Design the piece that returns the balls in a ball nut: it lifts each 3.175 mm ball over the screw's crest and back one lead. We need 48,000 a year.

Datum: nut axis, and the centre of the piece's slot (0°, z = 0). The slot goes through the wall, 6.5 × 13.5 mm, round-ended, its long axis falling 35° toward positive angles. The bore is 32.8 mm; stay within 22 mm radius. The screw's crest is at 16 mm radius.

Balls run on a 32.6 mm circle. They enter or leave at +20°, z −2.22, and −20°, z +2.22, where the nut's groove flares to 4 mm wide with its roof at 18.05 mm radius. Empty stretches of groove, shaped to the ball, pass the slot at +11°, z +2.65, and −11°, z −2.65.

It goes in from the bore, and must not sink back or leak. Balls push it outward, at up to 1,200 rpm either way; no screw thrust reaches it. Grease, 60 °C.

A curved channel in a piece this small, 48,000 times a year, points to metal injection moulding. I choose 17-4PH stainless, aged hard to resist the rubbing balls.

The ball's centre must rise more than 1.29 mm to clear the crest. I give it 1.6 mm, which leaves 0.31 mm. The S-shaped channel is 3.4 mm wide in the middle and 4 mm at its mouths, to gather balls from either side. It is open toward the screw, with 1° of draft, so the core can draw. The inner face lies at 16.15 mm radius: below the ball centres, 0.15 mm off the screw.

The outline is 6.4 × 13.4 mm with 0.5° of draft; epoxy fills the 0.05 to 0.1 mm round it, to hold and seal. Two half-ball lugs seat in the empty groove; they set the height, line up the channel and take the outward push. The top is flat at 20.7 mm, 1.1 mm above the channel, and the piece stands on it for sintering. A small side flat keeps the gate's stub off the slot wall.

The model, in CadQuery:

```python
"""Deflector."""

import math
import cadquery as cq

EDGE = 0.5
LEAD = 5
BALL_D = 3.175
BALL_CIRCLE = 32.6
SLOT_L = 13.5
SLOT_W = 6.5
SLOT_SLANT = 35
BOND_LINE, DEFLECTOR_DRAFT = 0.05, 0.5  # epoxy fills and seals the gap round each deflector
DEFLECTOR_BORE = 32.3  # its face just clears the screw, so the channel's walls reach under the balls' centres
DEFLECTOR_FOOT, DEFLECTOR_TOP, CROWN_R = 15, 20.7, 21  # from the nut's axis
CHANNEL_W, CHANNEL_DRAFT, FUNNEL = 3.4, 1, 0.3  # it widens by the funnel a side toward each mouth
RETURN_ANGLE, LIFT = 20, 1.6  # half the return's span, and a ball's rise over the crest
MOUTH_R = CHANNEL_W / 2 + FUNNEL
LUG_ANGLE = 11
GATE_FLAT = 5  # from the deflector's middle; keeps the gate's stub off the slot's wall


def polar(r, angle, z=0):
    return cq.Vector(r * math.cos(math.radians(angle)), r * math.sin(math.radians(angle)), z)


def ball_centre(angle):
    """A closed circuit, by the angle from its deflector: a helix, and an S that lifts the ball one lead back."""
    t = max(-1, min(1, angle / RETURN_ANGLE))
    rise, back = math.cos(t * math.pi / 2) ** 2, t + math.sin(t * math.pi) / math.pi
    return polar(BALL_CIRCLE / 2 + LIFT * rise, angle, LEAD * (angle / 360 - back / 2))


def return_channel():
    """The S-shaped channel: round roof, upright walls, and a funnel at each end."""
    draft = math.radians(CHANNEL_DRAFT)
    sections = []
    for angle in range(-RETURN_ANGLE - 6, RETURN_ANGLE + 7, 2):
        way, wider = ball_centre(angle + 1) - ball_centre(angle - 1), FUNNEL * abs(angle) / RETURN_ANGLE
        roof_r = CHANNEL_W / 2 + wider
        x, y = roof_r * math.cos(draft), roof_r * math.sin(draft) - wider  # where the roof meets the wall
        foot_x, foot_y = x + MOUTH_R * math.sin(draft), y - MOUTH_R * math.cos(draft)
        sections.append(
            cq.Workplane(cq.Plane(ball_centre(angle), cq.Vector(1, 0, 0).cross(way), way))
            .moveTo(x, y)
            .threePointArc((0, CHANNEL_W / 2), (-x, y))
            .lineTo(-foot_x, foot_y)
            .lineTo(foot_x, foot_y)
            .close()
            .val()
        )
    return cq.Workplane(obj=cq.Solid.makeLoft(sections))


def deflector_blank():
    lug = (  # half a ball on a round stem
        cq.Workplane("XY")
        .moveTo(-BALL_D, 0)
        .lineTo(-BALL_D, BALL_D / 2)
        .lineTo(0, BALL_D / 2)
        .tangentArcPoint((BALL_D / 2, -BALL_D / 2))
        .close()
        .revolve(360, (0, 0), (1, 0))
    )
    crown = cq.Workplane("XY").cylinder(SLOT_L, CROWN_R).rotate((0, 0, 0), (0, 0, 1), 180)
    gate = (
        cq.Workplane("XY", origin=(DEFLECTOR_FOOT, 0, GATE_FLAT))
        .transformed(rotate=(0, DEFLECTOR_DRAFT, 0))
        .rect(2 * SLOT_L, 2 * SLOT_L)
        .extrude(SLOT_L)
    )
    blank = (
        cq.Workplane("YZ", origin=(DEFLECTOR_FOOT, 0, 0))
        .slot2D(SLOT_L - 2 * BOND_LINE, SLOT_W - 2 * BOND_LINE, -SLOT_SLANT)
        .extrude(DEFLECTOR_TOP - DEFLECTOR_FOOT, taper=DEFLECTOR_DRAFT)
        .intersect(crown)
        .edges()
        .filter(lambda edge: edge.Center().x > DEFLECTOR_TOP - 1)
        .fillet(EDGE)
        .cut(gate)
    )
    for side in (1, -1):  # the lugs seat in the idle groove and line the channel up with the track
        blank = blank.union(
            lug.translate(polar(BALL_CIRCLE / 2, side * LUG_ANGLE, side * LEAD * (0.5 + LUG_ANGLE / 360)))
        )
    return blank


bore = cq.Workplane("XY").cylinder(SLOT_L, DEFLECTOR_BORE / 2).rotate((0, 0, 0), (0, 0, 1), 180)
deflector = deflector_blank().cut(bore).cut(return_channel())

result = deflector
```
